The floating outer body of a robotic mower meets obstacles first. Datum: x forward from the drive axle, y from the centre line, z from the dock's plate; millimetres.

- Four rubber posts at (260, ±92) and (-26, ±83) snap into 13 holes in a 3 thick panel, undersides at z 156 and 204.
- It shifts 5 every level way, clear of everything.
- Wheels: radius 95, on studs 2.5 high, so the axle is at z 97.5; from y 135 outward.
- Castors inside the skirt: 70 across, 26 wide, axles at z 35, trail 22. They swivel all round at (294, ±68), and sweep a radius of 58.
- Console below: 144 wide, x -90 to 236, top z 182; dial 88 across at x 151; stop button surround 72 × 98 at x 11.
- Two charge pins, 13 × 3, enter the nose at y ±22, z 80 to 83, up to 10 off line.
- Magnet 12 × 5 at (306, 0), underside z 156.5.
- Top cover and its trim: 2.9 screws from below, seats at (300, ±48, 172), (180, ±100, 189), (267, 0, 180), (20, ±80, 208).
- Obstacles ahead that are over 50 high must touch it; 180 N bump.
- Within 600 × 400 × 250; sun; 20,000 a year.

Sun and knocks point to ASA, moulded in one piece with 3 mm walls.

The front is a sloping skirt with a flat top, which a separate cover hides. Hollow cones on that flat raise the cover's screws to their heights. The rear is a higher deck over the axle. The skirt's edge is at z 37 at the nose, so a 50 mm obstacle meets the shell, and it rises to z 71 at the tail. Ribs inside the skirt and across the tail stiffen the long edges.

Clearances follow from the 5 mm of shift. The wheel arches have a radius of 110 mm, 15 more than the wheel, and begin at y 126, 9 mm inside it. The console's opening is 156 mm wide where the console stands up through it. The charge port is at least 92 mm wide: the pins' outer edge at 28.5, plus 10 off line and 5 of shift, makes 43.5 of the 46 mm on each side.

The skirt swells round the castors, from its edge up to z 70. Near (350, ±100) its inner face is 64 mm from the castor's swivel axis, and the castor reaches 58 mm: a gap of 6 mm, where the shift takes 5. A skirt 4 mm further in would leave only 2 mm there, and would strike the castor.

The mould opens upward, and only the port needs a slide.

The model, in CadQuery:

```python
"""Shell. x runs toward the tail, with the drive axle at x = 472; the top of the dock's plate is at z = 7."""

import math
import cadquery as cq

DRAFT = math.tan(math.radians(1.5))  # of housing walls
RIB_DRAFT = math.tan(math.radians(0.6))  # of ribs, bosses and bores
SHELL_WALL = 3
CLEAR_3 = 3.3
SIDES = (-1, 1)


def polar(radius, angle):
    return (radius * math.cos(math.radians(angle)), radius * math.sin(math.radians(angle)))


def pairs(*points):
    """Each place on both sides of the centre line."""
    return [(p[0], side * p[1], *p[2:]) for p in points for side in SIDES]


def mirrored(half):
    """A whole outline from its half at +y."""
    return [*half, *((p[0], -p[1], *p[2:]) for p in reversed(half) if p[1])]


def oblong(x0, x1, y0, y1, r=0):
    return [(x0, y0, r), (x1, y0, r), (x1, y1, r), (x0, y1, r)]


STUD_TOP = 9.5
WHEEL_R = 95
AXLE_X, AXLE_Z = 472, STUD_TOP + WHEEL_R
SKIRT_TOP = 166  # under the top cover
SKIRT_LINES = [  # the two lowest keep 6 clear of the swivelling castors
    [(94, 0, 25), (100, 46, 25), (117, 99, 25), (158, 141, 25), (210, 167, 25), (265, 173, 25), (322, 172, 25), (350, 183, 25), (384, 183, 25)],
    [(96, 0, 70), (102, 46, 71), (119, 98, 77), (160, 139, 86), (211, 165, 91), (265, 171, 96), (329, 169, 102), (353, 176, 102), (382, 176, 102)],
    [(102.5, 0, 79), (109, 44, 80), (128, 93, 87), (162, 130, 92), (212, 149, 99), (265, 155, 110), (334, 158, 121), (355, 170, 126), (381, 170, 126)],
    [(105, 0, 137), (111.5, 43, 137), (130.5, 92, 138), (163.5, 127.5, 140), (213, 145, 143), (265, 149, 151), (337, 147, 154), (356, 162, 154), (380, 162, 154)],
    [(118, 0, SKIRT_TOP), (125, 40, SKIRT_TOP), (142, 83, SKIRT_TOP), (172, 117, SKIRT_TOP), (217, 132, SKIRT_TOP), (267, 138, SKIRT_TOP), (342, 141, SKIRT_TOP), (358, 152, SKIRT_TOP), (379, 152, SKIRT_TOP)],
]
DECK_Z = 214
REAR_LINES = [
    [(362, 0, 18), (366, 0, 150), (371, 0, 171), (384, 0, 189), (405, 0, 203), (432, 0, 211.5), (468, 0, 214), (515, 0, 214), (576, 0, 213), (612, 0, 170), (634, 0, 120), (641, 0, 18)],
    [(362, 60, 18), (366, 60, 150), (371, 60, 171), (384, 60, 189), (405, 60, 203), (432, 60, 211.5), (468, 60, 214), (515, 60, 214), (575, 60, 213), (606, 60, 170), (626, 60, 120), (633, 60, 18)],
    [(362, 108, 18), (366, 108, 150), (371, 108, 171), (384, 108, 189), (405, 108, 203), (432, 108, 211.5), (468, 108, 214), (515, 108, 214), (569, 108, 213), (594, 108, 170), (611, 108, 120), (617, 108, 18)],
    [(360, 152, 18), (364, 150, 150), (369, 149, 171), (382, 148, 190), (403, 147, 209), (430, 146, 221), (466, 146, 227), (513, 146, 225), (560, 146, 216), (577, 149, 172), (590, 152, 120), (596, 155, 18)],
    [(374, 172, 18), (378, 164, 140), (384, 162, 158), (395, 161, 175), (412, 159, 190), (436, 158, 202), (468, 158, 207), (508, 158, 200), (544, 160, 178), (564, 162, 152), (576, 164, 112), (580, 168, 18)],
    [(400, 200, 18), (404, 200, 125), (408, 200, 138), (416, 200, 151), (428, 200, 162), (446, 200, 170), (470, 200, 174), (498, 200, 170), (524, 200, 155), (538, 200, 136), (546, 200, 106), (550, 200, 18)],
]
BROW_R, BROW_SPAN, BROW_Y = 115.5, (99, 153), 161  # the lip on the front of each wheel arch
SKIRT_RIBS = [(107, 66, 20), (140, 122, 45), (186, 157, 65), (245, 170, 90), (305, 171, 90)]  # x, y and direction
TAIL_RIBS, TAIL_X, TAIL_Z = (25, 75), 608, 143
SHELL_FOOT = [(80, 44), (190, 44), (290, 40), (326, 41), (364, 64), (560, 78), (660, 78)]  # its lower edge in side view
ARCH_R, ARCH_Y = 110, 126
WELL_Y, WELL_END = 59, 511
WELL = [(156, 19, 17), (234, 22, 9), (252, WELL_Y, 22), (WELL_END - 14, WELL_Y, 14), (WELL_END, 42, 14)]
COVER_SEATS = pairs((172, 48, 179), (292, 100, 196))
TONGUE_SEAT = (205, 0, 187)
RAIL_SEATS, RAIL_PAD = pairs((452, 80)), (210, 214.6)
CONSOLE_HOLE = [(230, 33, 10), (259, 78, 14), (412, 78, 10), (424, WELL_Y, 4), *WELL[3:]]
PORT = oblong(-46, 46, 81, 103, 6)  # takes the dock's pins from 15 to either side
BUMP_MAGNET, BUMP_Z = (166, 0), SKIRT_TOP - 2.5
POST_L = 25
POST_NECK = 13
POSTS = pairs((212, 92, SKIRT_TOP - SHELL_WALL - POST_L), (498, 83, DECK_Z - SHELL_WALL - POST_L))


def outline(corners, inset=0, z=0):
    """The closed run of edges through corners (x, y, radius), moved inward by inset."""
    points = [cq.Vector(c[0], c[1], z) for c in corners]
    hand = math.copysign(1, sum(a.cross(b).z for a, b in zip(points, points[1:] + points[:1])))
    bends = []
    for k, (point, corner) in enumerate(zip(points, corners)):
        a, b = (point - points[k - 1]).normalized(), (points[(k + 1) % len(points)] - point).normalized()
        point = point + cq.Vector(-a.y - b.y, a.x + b.x, 0) * (hand * inset / (1 + a.dot(b)))
        if len(corner) < 3 or not corner[2]:
            bends.append([point])
            continue
        radius = max(corner[2] - inset * math.copysign(1, a.cross(b).z * hand), 0.3)
        half = math.acos(a.dot(b)) / 2
        bends.append([point - a * (radius * math.tan(half)), point + (b - a).normalized() * (radius / math.cos(half) - radius), point + b * (radius * math.tan(half))])
    edges = []
    for bend, after in zip(bends, bends[1:] + bends[:1]):
        if len(bend) > 1:
            edges.append(cq.Edge.makeThreePointArc(*bend))
        edges.append(cq.Edge.makeLine(bend[-1], after[0]))
    return edges


def solid_within(faces):
    return cq.Solid.makeSolid(cq.Shell.makeShell(faces)).fix()


def tapered(corners, z0, z1, draft=DRAFT):
    """An outline at z0 that narrows toward z1."""
    first, last = outline(corners, 0, z0), outline(corners, draft * abs(z1 - z0), z1)
    faces = [cq.Face.makeFromWires(cq.Wire.assembleEdges(edges)) for edges in (first, last)]
    for a, b in zip(first, last):
        if a.geomType() == "LINE":
            faces.append(cq.Face.makeFromWires(cq.Wire.makePolygon([a.startPoint(), a.endPoint(), b.endPoint(), b.startPoint()], close=True)))
        else:
            centre = a.arcCenter()
            axis = (a.startPoint() - centre).cross(a.tangentAt(0)).normalized()
            section = cq.Wire.makePolygon([a.startPoint(), b.startPoint(), b.arcCenter(), centre], close=True)
            sector = cq.Solid.revolve(section, [], math.degrees(a.Length() / a.radius()), centre, centre + axis)
            faces += [face for face in sector.Faces() if face.geomType() in ("CONE", "CYLINDER")]
    return solid_within(faces)


def peg(at, d, z0, z1, draft=RIB_DRAFT):
    """A boss, pin or hole of diameter d at z0 that narrows toward z1; a negative draft widens it."""
    return (
        cq.Workplane("XZ")
        .polyline([(0, z0), (d / 2, z0), (d / 2 - draft * abs(z1 - z0), z1), (0, z1)])
        .close()
        .revolve(360, (0, 0, 0), (0, 1, 0))
        .translate((at[0], at[1], 0))
        .val()
    )


def rib(a, b, root, tip, thick=1.4):
    """An upright rib from a to b, of that thickness at its tip."""
    side = cq.Vector(a[1] - b[1], b[0] - a[0], 0).normalized() * (thick / 2)
    corners = [(p[0] + s * side.x, p[1] + s * side.y) for p, s in ((a, 1), (b, 1), (b, -1), (a, -1))]
    return tapered(corners, tip, root, -RIB_DRAFT)


def pedestal(at, d, foot, top, wall=SHELL_WALL):
    """A hollow cone of diameter d at its top, and the room in it, which is open at the foot."""
    return peg(at, d, top, foot + wall / 2, -DRAFT), peg(at, d - 2 * wall, top - wall, foot - 1, -DRAFT)


def shifted(places, origin):
    return [(x + origin[0], y + origin[1]) for x, y in places]


def both_sides(*near):
    return [shape for one in near for shape in (one, one.mirror("XZ"))]


def skin(rings, breaks, bands, wall=0):
    """A sculpted body through closed rings of points. breaks: the points at which a ring has a corner;
    bands: the rings at which the surface has a crease; wall: how far inside the outer face it lies."""
    grid = [[cq.Vector(*p) for p in ring] for ring in rings]
    count, last = len(grid[0]), len(grid) - 1
    ends = [(grid[i][1] - grid[i][0]).cross(grid[i][count // 2] - grid[i][0]).normalized() for i in (0, last)]
    chords = [sum((ring[(j + 1) % count] - ring[j]).Length for ring in grid) / len(grid) for j in range(count)]
    rise = grid[last][0] - grid[0][0]
    hand = math.copysign(1, sum((grid[0][j] - grid[0][0]).cross(grid[0][j + 1] - grid[0][0]).dot(rise) for j in range(count - 1)))

    def inside(i, j):
        here = grid[i][j]
        along = [(here - grid[i][j - 1]).normalized(), (grid[i][(j + 1) % count] - here).normalized()]
        upward = [(grid[k + 1][j] - grid[k][j]).normalized() for k in (i - 1, i) if 0 <= k < last]
        along = along if j in breaks else [along[0] * chords[j] + along[1] * chords[j - 1]]
        upward = upward if i in bands else [upward[0] + upward[1]]
        normals = [u.cross(a).normalized() * hand for a in along for u in upward]
        shift = cq.Vector(0, 0, 0)
        for _ in range(20):
            shift = shift + sum((n * (wall - n.dot(shift)) for n in normals), cq.Vector(0, 0, 0)) * (1 / len(normals))
            if i in (0, last):
                shift = shift - ends[i > 0] * shift.dot(ends[i > 0])
        if i in (0, last):
            cap = ends[i > 0] * (math.copysign(1, ends[i > 0].dot(rise)) * (-1 if i else 1))
            slide = upward[0] * (wall / upward[0].dot(cap))
            shift = shift + (slide if slide.Length < 4 * abs(wall) else cap * wall)
        return here + shift

    loops = []
    for i in range(last + 1):
        points, edges = [inside(i, j) if wall else grid[i][j] for j in range(count)], []
        for a, b in zip(breaks, [*breaks[1:], breaks[0] + count]):
            run = [points[j % count] for j in range(a, b + 1)]
            steps = [sum(chords[j % count] for j in range(a, k)) for k in range(a, b + 1)]
            edges.append(cq.Edge.makeSpline(run, parameters=[s / steps[-1] for s in steps]) if b - a > 1 else cq.Edge.makeLine(*run))
        loops.append(edges)
    wires = [cq.Wire.assembleEdges(edges) for edges in loops]
    faces = [cq.Face.makeFromWires(wires[0]), cq.Face.makeFromWires(wires[-1])]
    for a, b in zip(bands, bands[1:]):
        if b - a == 1:
            faces += [cq.Face.makeRuledSurface(low, high) for low, high in zip(loops[a], loops[b])]
        else:  # without the flat ends of the loft
            faces += [face for face in cq.Solid.makeLoft(wires[a : b + 1]).Faces() if face.geomType() != "PLANE"]
    return solid_within(faces)


def round_the_nose(half):
    """A ring from its half at +y, starting at the far rear corner."""
    return [*reversed(half), *((x, -y, z) for x, y, z in half[1:])]


def below(foot, half=260):
    """All that lies under a lower edge given in side view."""
    return cq.Workplane("XZ").polyline([*foot, (foot[-1][0], 0), (foot[0][0], 0)]).close().extrude(half, both=True).val()


def skirt_body(wall=0):
    return skin([round_the_nose(line) for line in SKIRT_LINES], [0, 1, 2, 14, 15, 16], range(5), wall)


def rear_body(wall=0):
    rings = [[(x, -y, z) for x, y, z in line] for line in REAR_LINES[:0:-1]] + REAR_LINES
    return skin(rings, [0, 1, 8, 11], [0, 1, 2, 3, 7, 8, 9, 10], wall)


def brows(wall=0):
    """The lip on the front of each wheel arch."""
    arc = [(x + AXLE_X, z + AXLE_Z) for x, z in (polar(BROW_R - wall, BROW_SPAN[0] + (BROW_SPAN[1] - BROW_SPAN[0]) * k / 2) for k in range(3))]
    brow = (
        cq.Workplane("XZ", origin=(0, -143, 0))
        .moveTo(*arc[0])
        .threePointArc(arc[1], arc[2])
        .lineTo(arc[2][0] - 1, 100)
        .lineTo(AXLE_X + 5, 100)
        .lineTo(AXLE_X + 5, AXLE_Z + BROW_R - wall - 14)
        .close()
        .extrude(27)
        .intersect(cq.Workplane(obj=tapered(oblong(300, 600, wall - BROW_Y, 0), 226, 90, -DRAFT)))
    )
    return both_sides(brow.val())


def shell_outside():
    seats = [pedestal(at, 14, SKIRT_TOP - SHELL_WALL, at[2])[0] for at in [*COVER_SEATS, TONGUE_SEAT]]
    pads = [peg(at, 10, RAIL_PAD[1], DECK_Z - 1.5, -DRAFT) for at in RAIL_SEATS]
    return skirt_body().fuse(rear_body(), *brows(), *seats, *pads, peg(BUMP_MAGNET, 16.5, BUMP_Z + 7, SKIRT_TOP - 1, -DRAFT))


def shell_room():
    seats = [pedestal(at, 14, SKIRT_TOP - SHELL_WALL, at[2])[1] for at in [*COVER_SEATS, TONGUE_SEAT]]
    room = skirt_body(SHELL_WALL).fuse(rear_body(SHELL_WALL), *brows(SHELL_WALL), *seats, peg(BUMP_MAGNET, 12.1, BUMP_Z + 5, SKIRT_TOP - 4, -RIB_DRAFT))
    ribs = [rib(*shifted([polar(reach, -way) for reach in (-4, 34)], at), SKIRT_TOP, 92, 1.2) for *at, way in SKIRT_RIBS]
    ribs += [rib((TAIL_X, y), (645, y), 200, TAIL_Z, 1.1) for y in TAIL_RIBS]
    cross = rib((TAIL_X, -TAIL_RIBS[1]), (TAIL_X, TAIL_RIBS[1]), 200, TAIL_Z, 1.5)
    return room.cut(*(peg(at, 8, RAIL_PAD[0], DECK_Z - 1.2, -DRAFT) for at in RAIL_SEATS), *both_sides(*ribs), cross)


def shell_openings():
    arch = (
        cq.Workplane("XZ", origin=(0, -ARCH_Y, 0))
        .polyline([(AXLE_X - ARCH_R - 2, 10), (AXLE_X - ARCH_R, AXLE_Z + ARCH_R), (AXLE_X + ARCH_R, AXLE_Z + ARCH_R), (AXLE_X + ARCH_R + 2, 10)])
        .close()
        .extrude(220 - ARCH_Y)
        .edges("|Y")
        .edges(">Z")
        .fillet(ARCH_R - 1)
    )
    console = tapered(mirrored(CONSOLE_HOLE), 225, 150, -RIB_DRAFT)
    screws = [peg(at, CLEAR_3, at[2] - 4, at[2] + 1, 0) for at in [*COVER_SEATS, TONGUE_SEAT]] + [peg(at, CLEAR_3, RAIL_PAD[0] - 1, RAIL_PAD[1] + 1, 0) for at in RAIL_SEATS]
    sockets = [peg(at, POST_NECK, at[2] + POST_L - 2, at[2] + POST_L + 5, 0) for at in POSTS]
    return [*both_sides(arch.val()), console, *screws, *sockets]


def charge_port(reach=80):
    return tapered(PORT, 118, reach, -DRAFT).moved(cq.Location(cq.Plane.named("YZ")))


def make_shell():
    shell = shell_outside().clean()
    shell = shell.cut(below(SHELL_FOOT), charge_port(), *shell_openings()).clean()
    return shell.cut(shell_room()).clean()


result = cq.Workplane(obj=make_shell())
```
